Background: two upright columns hold the cartridge magazines in a tape library. The picker turns about an axis 121 mm in front of the magazines' faces.

Take depth from those faces, height from the cabinet floor.
- Three magazines, 87.2 mm deep and 121.74 mm across their springy tabs, which narrow from the faces rearward by 0.5° a side and should sit without play. Each hangs on two 5 mm shoulder rivets with 3 mm shanks, one per side, at depth 22 and heights 119.5, 271.9 and 424.3.
- A single slot above them: rivets at depth 22, height 522.2.
- Floor rivets at depths 21 and 54, 51.5 mm either side of the middle.
- A cap above starts at height 534.5. Its rear face is at depth 87.2, with rivets at height 551, 25 mm either side.
- One column stands turned by 13 degrees, and a cabinet wall runs 220.5 mm from the picker's axis.
- Load: 19 cartridges of 0.2 kg, plus magazines.
- Operators reach in; the colour is black.

The load is small, about 37 N of cartridges, so room decides the section. A channel of 1.2 mm DC01, laser-cut and folded, is 124 mm wide outside and 121.6 mm inside. Its front edges lie at depth 11, where the magazines' tabs are 121.74 - 2 × 11 tan 0.5° = 121.55 mm across, so in bare steel they would have 0.05 mm of play. Powder of about 0.07 mm on each side takes 0.14 mm, which leaves a squeeze of only 0.1 mm, less than a folded channel can stray. The sides must therefore lean in a little: 121.4 mm +0/-0.6 between them at the front edges, before they are coated. The squeeze is then 0.3 to 0.9 mm, which the springy tabs and the thin sides take up, and the magazines can't rattle.

The channel's back lies directly behind the magazines, 209.4 mm from the picker's axis. Turned by 13 degrees, its rear corner reaches 209.4 cos 13° + 62 sin 13° = 218 mm, which leaves 2.5 mm to the cabinet wall.

Two tabs fold inward at the foot and take the floor rivets without adding width. At the top the back runs on as a 90 mm tongue, flat against the cap's rear face, for two more rivets. All rivet holes are 3.2 mm.

Black powder covers the steel. Cut edges are broken by 0.3 mm because hands reach in here. The sides also carry three slots and two plain holes each.

CAD program (build123d, mm):

```python
"""Column. x runs outward from the picker's axis, with the magazines' faces at x = 121; the cabinet floor is at z = 35."""

import math
from build123d import *

X, Y, Z = Vector(1, 0, 0), Vector(0, 1, 0), Vector(0, 0, 1)
CUT = Mode.SUBTRACT
SHEET = 1.5
THIN = 1.2
EDGE_BREAK = 0.3  # on the cut edges of panels that a hand meets and that are too large or limp to tumble
RIVET_HOLE = 3.2
FLOOR = 35
COLUMN_FACE = 132
COLUMN_BACK = 209.4
COLUMN_HALF = 62
MAG_PITCH = 152.4
MAG_Z = 86
TOP_SLOT_Z = 543.2
MAG_RIVET_R, MAG_RIVET_Z, TOP_RIVET_Z, COLUMN_TOP = 143, 68.5, 14, 569
TAB_HOLES = [(r, s * 51.5) for r in (142, 175) for s in (-1, 1)]


def outline(*points):
    """A polygon; a third number rounds that corner."""
    clockwise = sum(a[0] * b[1] - a[1] * b[0] for a, b in zip(points, points[1:] + points[:1])) < 0
    with BuildSketch() as s:
        Polygon(*[p[:2] for p in points[::-1 if clockwise else 1]], align=None)
        for r in {p[2] for p in points if len(p) > 2 and p[2]}:
            fillet([v for v in s.vertices() if any(p[2:] == (r,) and math.dist(p[:2], (v.X, v.Y)) < 1e-6 for p in points)], r)
    return s.sketch


def rect(u0, u1, v0, v1, r=0):
    return outline((u0, v0, r), (u1, v0, r), (u1, v1, r), (u0, v1, r))


def discs(d, *points):
    with BuildSketch() as s:
        with Locations(*(points or [(0, 0)])):
            Circle(d / 2)
    return s.sketch


def slots(length, w, points, angle=0):
    with BuildSketch() as s:
        with Locations(*points):
            SlotOverall(length, w, rotation=angle)
    return s.sketch


def prism(axis, start, end, sketch, mode=Mode.ADD, draft=0):
    """Extrudes a sketch along x, y or z; it is drawn in the other two axes, and narrows toward the end by the draft."""
    plane = {"x": Plane.YZ.offset(start), "y": Plane.XZ.offset(-start), "z": Plane.XY.offset(start)}[axis]
    way = {"x": X, "y": Y, "z": Z}[axis] * math.copysign(1, end - start)
    faces = [f if f.normal_at().dot(way) > 0 else -f for f in (plane * sketch).faces()]
    extrude(faces, abs(end - start), dir=way, taper=draft, mode=mode)


def fold(axis, points, start, end, t=SHEET):
    """A strip of sheet, bent at the given corners; the metal lies to the left of the line."""
    corners = [Vector(*p) for p in points]
    lefts = [Z.cross(b - a).normalized() for a, b in zip(corners, corners[1:])]
    near, far = [], []
    for k, p in enumerate(corners):
        a, b = lefts[max(k - 1, 0)], lefts[min(k, len(lefts) - 1)]
        turn, q = round(a.cross(b).Z, 6), p + (a + b) * (t / (1 + a.dot(b)))
        near.append((p.X, p.Y, 2 * t if turn > 0 else t if turn else 0))
        far.append((q.X, q.Y, t if turn > 0 else 2 * t if turn else 0))
    prism(axis, start, end, outline(*near, *far[::-1]))


def break_edges(p, size):
    """Sweeps a chamfer along the cut edges on both sides of a sheet; the fasteners' holes stay square."""
    if not size:
        return
    sides = p.faces().sort_by(SortBy.AREA)[-2:]
    for side in sides:  # each side runs on through its bends
        straight = side.edges().filter_by(GeomType.LINE)
        sides += [f for f in p.faces() if f not in sides and any(e in straight and f.normal_at(e @ 0.5).dot(side.normal_at(e @ 0.5)) > 0.999 for e in f.edges())]
    edges, chamfers = [e for side in sides for e in side.edges()], []
    for side in sides:
        for e in side.edges().filter_by(lambda e: edges.count(e) == 1 and not (e.is_closed and e.radius < 4)):
            up = side.normal_at(e @ 0)
            section = Wire.make_polygon([e @ 0 + (up * a + (e % 0).cross(up) * b) * size for a, b in ((0.5, -1.5), (-1.5, 0.5), (0.5, 0.5))])
            chamfers.append(Solid.sweep(Face(section), e, is_frenet=True))
    add(chamfers, mode=CUT)


def seats(way, points):
    """Places for fasteners: on the face under the head, with z pointing out of the work."""
    return [Location(Plane(origin=p, z_dir=way)) for p in points]


def holes(places, d, depth=6, mode=CUT):
    with Locations(*places):
        Cylinder(d / 2, depth, align=(Align.CENTER, Align.CENTER, Align.MAX), mode=mode)


SIDES = (-1, 1)
MAG_LEVELS = [MAG_Z + k * MAG_PITCH for k in range(3)]


def magazine_rivets(levels):
    return [p for s in SIDES for p in seats(s * Y, [(MAG_RIVET_R, s * COLUMN_HALF, z) for z in levels])]


CAP_RIVETS = seats(X, [(COLUMN_BACK, s * 25, 586) for s in SIDES])
COLUMN_RIVETS = seats(Z, [(*p, FLOOR + THIN) for p in TAB_HOLES])
MAGAZINE_STUDS, TOP_SLOT_RIVETS = magazine_rivets([z + MAG_RIVET_Z for z in MAG_LEVELS]), magazine_rivets([TOP_SLOT_Z + TOP_RIVET_Z])


def column(low, high, rivets, top_tabs=False):
    y, bend = COLUMN_HALF, 2 * THIN
    fold("z", [(COLUMN_FACE, -y), (COLUMN_BACK, -y), (COLUMN_BACK, y), (COLUMN_FACE, y)], low + bend, high - bend * top_tabs, THIN)
    tabs = [[(-y, low + 20), (-y, low), (18 - y, low)], [(y - 18, low), (y, low), (y, low + 20)]]
    if top_tabs:
        tabs += [[(y, high - 20), (y, high), (y - 18, high)], [(18 - y, high), (-y, high), (-y, high - 20)]]
    for tab in tabs:
        fold("x", tab, COLUMN_FACE, 185, THIN)
    holes(rivets, RIVET_HOLE)


edge_break = EDGE_BREAK

with BuildPart() as p:
    column(FLOOR, COLUMN_TOP, MAGAZINE_STUDS + TOP_SLOT_RIVETS + COLUMN_RIVETS)
    prism("x", COLUMN_BACK - THIN, COLUMN_BACK, rect(-45, 45, COLUMN_TOP - 10, 596, 3))
    prism("y", -COLUMN_HALF, COLUMN_HALF, slots(18, 4.5, [(150, z - 4) for z in MAG_LEVELS]), CUT)
    prism("y", -COLUMN_HALF, COLUMN_HALF, discs(5.5, (140.5, 65.5), (140.5, 74.5)), CUT)
    holes(CAP_RIVETS, RIVET_HOLE)
    break_edges(p, edge_break)

result = p.part
```
